A moulded polyethylene fuel tank, 526 mm long, lies between two flat aluminium frames 553 mm apart in an aircraft. Design the stops that keep it from sliding fore and aft. There are four on each frame, so 96 a year.

Each sits at 165 mm to either side of the centre line, 120 mm above or 110 mm below the tank's middle. The tank's end is flat there for at least 30 mm round each point. The frame behind has solid lands at these places and windows elsewhere, except at the two lower places on the rear frame. There a window, 70 mm wide and 50 mm high, has its middle 150 mm from the centre line and 130 mm below the tank's middle. Inboard of it the frame has no window at the stops' height, and the tank's end is flat there too.

The tank's length may be 1% out from moulding, and it swells by up to 2% in petrol. Braking pushes the full tank, 80 kg of fuel, forward at up to 0.5 g. Petrol drips and vapour must do no harm, from -20 to 45 °C.

The stop has to give way more than it has to hold. I use a plain disc of closed-cell NBR foam, which bears petrol and doesn't soak it up, punched from sheet with a round die and glued to the frame. It must not be cut by laser: most NBR foam is blended with PVC, which then gives off hydrogen chloride.

Thickness follows from the growth. A 526 mm tank can gain 3%, or 16 mm. Two discs of 12 mm leave 3 mm free at first, so the pair must yield by 13 of its 24 mm, a little over half. A hard stop would load the frames or buckle the tank's end.

The diameter is 50 mm, which stays on the flat part of the tank's end. Four discs have 7,850 mm² together, so 390 N of braking presses them with only 0.05 MPa. A round shape needs no orientation when it is glued on, and one size serves all eight places.

Two of those places won't do as given. On the rear frame, at 165 mm, the window would lie under about half of each lower disc, which would have nothing to press on there and would bulge into it. So I have these two glued on further inboard, 80 mm from the centre line and at the same height. The frame is solid there, and the disc clears the window by 10 mm.

The part in FreeCAD (millimetres):

```python
"""Tank stop."""

import FreeCAD as App
import Part
from FreeCAD import Vector

LINER = 12
TANK_STOP = 50  # the lower two on the rear frame are glued on 80 from the centre line, clear of its windows

thick = LINER

result = Part.makeCylinder(TANK_STOP / 2, thick, Vector(0, 0, -thick / 2))
Part.show(result)
```
